Thumb and middle finger spin a slim steel screwdriver by this part, thousands of times a day.

- It surrounds a steel seat 2.9 mm across and 39 mm long. The seat has a straight knurl to within 0.5 mm of each end.
- At both ends the seat meets a square shoulder of the 4.0 mm steel rod.
- It passes 15 N mm to the rod, and must neither turn on it nor creep along it.
- Fingers are often damp; the hold must be good both round the tool and along it, and kind to the skin.
- Nothing may stand beyond 5.5 mm across, or the tool spins too slowly.
- It gets wiped with alcohol.
- 10,000 are needed a year.

A soft skin that can't turn on its rod is best moulded in place. Thermoplastic elastomer flows into the knurl, which carries the torque, and the two shoulders stop it from sliding. No glue is needed.

The sleeve is 4.1 mm across, which leaves 0.6 mm of wall over the seat for the melt to flow through. Sixteen lengthwise ribs bring it to 4.6 mm. There, 15 N mm takes 3.3 N from each of two fingers. Grooves 0.8 mm wide part the ribs into 13 bands, whose ends give a hold along the tool.

The mould parts along the axis, so ribs near the parting line are undercut. They are only 0.25 mm high with 22 degree flanks, and the soft material strips. A plain 0.4 mm collar ends the front; at the rear the ribs run out to the end face.

The part in CadQuery (millimetres):

```python
"""Grip. Along z from its front end."""

import math
import cadquery as cq

GRIP_D, SLEEVE_D = 4.6, 4.1
BANDS, BAND_PITCH, BAND_L = 13, 3.0, 2.2
COLLAR_L = 0.4  # plain at the front; at the rear the ribs run out over it
RIBS, RIB_W, RIB_FLANK = 16, 0.7, 22
GRIP_L = (BANDS - 1) * BAND_PITCH + BAND_L + 2 * COLLAR_L
SEAT_D = 2.9  # the grip's seat

foot = math.sqrt(SLEEVE_D**2 - RIB_W**2) / 2 - 0.01  # the rib's foot lies just inside the sleeve
rib = (
    cq.Workplane("YZ")
    .workplane(offset=foot)
    .rect(RIB_W, BAND_L)
    .extrude(GRIP_D / 2 - foot, taper=RIB_FLANK)
)
ribs = [
    rib.val().moved(cq.Location((0, 0, z), (0, 0, 1), i * 360 / RIBS))
    for z in [COLLAR_L + BAND_L / 2 + k * BAND_PITCH for k in range(BANDS)] + [GRIP_L]
    for i in range(RIBS)
]
grip = (
    cq.Workplane("XY")
    .circle(SLEEVE_D / 2)
    .circle(SEAT_D / 2)
    .extrude(GRIP_L)
    .union(cq.Workplane("XY").newObject(ribs))
)
# The last band's ribs end in a toothed edge
grip = grip.cut(cq.Workplane("XY", origin=(0, 0, GRIP_L)).circle(GRIP_D).extrude(BAND_L))

result = grip
```
